The lid of a robot's base is a 2 mm steel deck in two halves, left and right, which magnets hold down and which lift off by hand. Something under each half must keep it from sliding on the upright wall that it rests on. From the base's middle, the deck's outline is 770 x 572 mm with 80 mm corners, split along the length. A glass screen stands in the split, and foam round it presses each half outward. The wall is 1.5 mm thick with the same outline. In its rear side, finger notches for lifting run from 25 to 65 mm off the middle, to the left and the right. Loudspeakers stand against the wall, 9 mm below the deck. The part is fixed to its deck half for good and painted with it. Each robot needs two, so 400 a year, and one shape should serve both halves.

Locating a lid inside a wall takes only a shallow rim, so this is a flat U of 2 mm DC01, laser-cut without bends and spot welded under the deck half. It reaches 2 mm down inside the wall and stays 7 mm above the loudspeakers.

Its outer edge follows the wall's inner face with 0.5 mm of play: enough for paint and for a rolled wall that is not quite true, and little enough to keep the deck's edge in line with it. The strip is 12 mm wide, which gives the spot welds room. The laser leaves its edges sharp, and hands meet them under a deck half that is lifted off: they are broken by 0.3 mm all round, on both faces of the flat blank, before it is welded.

It holds one long side, both corners and part of each end. Toward the middle it stops nothing; there the foam round the screen keeps the half from sliding inward. The arms stop 70 mm from the middle, 5 mm short of the finger notch, so fingers reach the deck itself. Front and rear are alike, so the same piece turned by half a turn fits the other half.

The model, in FreeCAD:

```python
"""Deck frame."""

import FreeCAD as App
import Part
from FreeCAD import Vector

LENGTH = 770
WIDTH = 572
CORNER = 80
DECK_T = 2
DECK_FRAME_W, DECK_FRAME_INSET, DECK_FRAME_Y = 12, 2, 70  # locates each deck half inside the wall
EDGE_BREAK = 0.3  # on the flat blank, before it is welded; hands meet these edges


def plan(inset):
    """The body's outline from above, moved in by inset, as a plate DECK_T thick."""
    length, width = LENGTH - 2 * inset, WIDTH - 2 * inset
    plate = Part.makeBox(length, width, DECK_T, Vector(-length / 2, -width / 2, 0))
    corners = [e for e in plate.Edges if e.BoundBox.ZLength > DECK_T / 2]
    return plate.makeFillet(CORNER - inset, corners)


def hoop(inset, t):
    """A band t wide along the body's outline."""
    return plan(inset).cut(plan(inset + t))


half = Part.makeBox(2 * LENGTH, WIDTH - DECK_FRAME_Y, DECK_T, Vector(-LENGTH, DECK_FRAME_Y, 0))
frame = hoop(DECK_FRAME_INSET, DECK_FRAME_W).common(half)
rims = [e for e in frame.Edges if abs(e.CenterOfMass.z - DECK_T / 2) > DECK_T / 4]
frame = frame.makeChamfer(EDGE_BREAK, rims)  # all round, on both faces

result = frame
Part.show(result)
```
